A brace and two spacing rods meet on each arm of an eight-armed drone, and this part joins them to the arm, a 28 mm aluminium tube with a 1 mm wall that rises 12°. The brace comes from above in the arm's upright plane, 40° to the tube, and pushes with up to 212 N: 163 N outward along the tube and 135 N down on it.

The spacing rods run level to the neighbouring arms, one on each side, and turn about upright pins. All three rods end in 10 mm round forks with a 4.2 mm slot, a 4 mm pin, a tip radius of 5 mm and a slot bottom 7.5 mm from the pin. One spacing rod is unpinned at its far end for folding and must then stay where it is put. We build 320 a year, for outdoor use.

A slit ring, 14 mm long and 35 mm across, is drawn shut on the tube by an M3 screw below. Friction alone should not have to hold 163 N along the arm, so a 3 mm rivet at 45° from the top places the ring and keeps it from turning.

The brace's lug is 4 mm thick to suit the slot. Its eye lies 24 mm over the tube's axis, which leaves the fork's tip 1.5 mm clear of the ring. The side ears are tilted 12° to lie level, with eyes 22.2 mm out. There the ring is flattened to 34 mm across, to give the forks room as they swing.

Two eyes are 4.1 mm for free pins. The third is 4.0 mm, tight on a spring pin, so its rod stays put by friction. Milled 7075, hard-anodised, suits thin lugs that see wear.

CAD program (CadQuery, mm):

```python
"""Arm collar, about the middle of its bore. The tube is drawn level, with x outward along it. The lug for the brace (stay) on top; at each side an ear for a spacing rod (link), tilted so that it lies level on the rising arm. The spring pin is tight in its ear, so that a link stays where it is put."""

import cadquery as cq

DIHEDRAL = 12
CLEAR = {3: 3.4, 4: 4.5}
SLIT = 1.5
LEAD_IN = 0.5
RIVET_HOLE = 3.1
SMALL_CORNER = 2.6
TUBE_D = 28
BORE_D = TUBE_D + 0.05  # clamps before they are drawn shut
COLLAR_D, COLLAR_L, COLLAR_FLAT = 35, 14, 17
LUG_T, LUG_HOLE = 4, 4.1
STAY_EYE = 24  # over the tube's axis
EAR_Y, EAR_R = 22.2, 6
PINCH_W, COLLAR_PINCH = 12, 21.5
PINCH_R = 4
COLLAR_RIVET = 45  # degrees from the top
PIN_D = 4
UP = (True, True, False)


def ring(outside, length, pinch, flat, lug):
    """A clamp ring along x, with the lug of its pinch screw below."""
    depth = pinch + PINCH_R
    return (
        cq.Workplane("YZ")
        .circle(outside / 2)
        .extrude(length / 2, both=True)
        .intersect(cq.Workplane().box(length, 2 * flat, outside))
        .union(cq.Workplane().box(length, PINCH_W, depth, centered=UP).translate((0, 0, -depth)))
        .union(cq.Workplane().box(length, LUG_T, lug, centered=UP))
        .edges(cq.selectors.BoxSelector((-1, -PINCH_W, -outside / 2 - 0.1), (1, PINCH_W, outside / 2 + 0.1)))
        .fillet(SMALL_CORNER)
    )


def pinched(body, bore, length, pinch):
    """Bores and slits a ring, and gives it an M3 pinch screw."""
    r, end = bore / 2, length / 2
    # the bore, with a lead-in at each end
    hollow = (
        cq.Workplane("XY")
        .polyline([
            (-end, 0),
            (-end, r + LEAD_IN),
            (-end + LEAD_IN, r),
            (end - LEAD_IN, r),
            (end, r + LEAD_IN),
            (end, 0),
        ])
        .close()
        .revolve(360, (0, 0), (1, 0))
    )
    slit = cq.Workplane().box(length, SLIT, 2 * pinch, centered=UP).translate((0, 0, -2 * pinch))
    screw = cq.Workplane("XZ", origin=(0, 0, -pinch))
    return (
        body.cut(hollow)
        .cut(slit)
        .cut(screw.circle(CLEAR[3] / 2).extrude(-PINCH_W / 2))
        .cut(screw.circle(1.5).extrude(PINCH_W / 2))
    )


ears = cq.Workplane("XY").slot2D(2 * (EAR_Y + EAR_R), 2 * EAR_R, 90).extrude(LUG_T / 2, both=True)
for y, size in ((EAR_Y, LUG_HOLE), (-EAR_Y, PIN_D)):
    ears = ears.cut(cq.Workplane("XY").center(0, y).circle(size / 2).extrude(LUG_T, both=True))
ears = ears.rotate((0, 0, 0), (0, 1, 0), DIHEDRAL)

stay_eye = cq.Workplane("XZ", origin=(0, 0, STAY_EYE))
rivet = (
    cq.Workplane("XY")
    .circle(RIVET_HOLE / 2)
    .extrude(COLLAR_D)
    .rotate((0, 0, 0), (1, 0, 0), -COLLAR_RIVET)
)

collar = (
    ring(COLLAR_D, COLLAR_L, COLLAR_PINCH, COLLAR_FLAT, STAY_EYE)
    .union(stay_eye.circle(COLLAR_L / 2).extrude(LUG_T / 2, both=True))
    .cut(stay_eye.circle(LUG_HOLE / 2).extrude(LUG_T, both=True))
    .union(ears)
    .cut(rivet)
)

result = pinched(collar, BORE_D, COLLAR_L, COLLAR_PINCH)
```
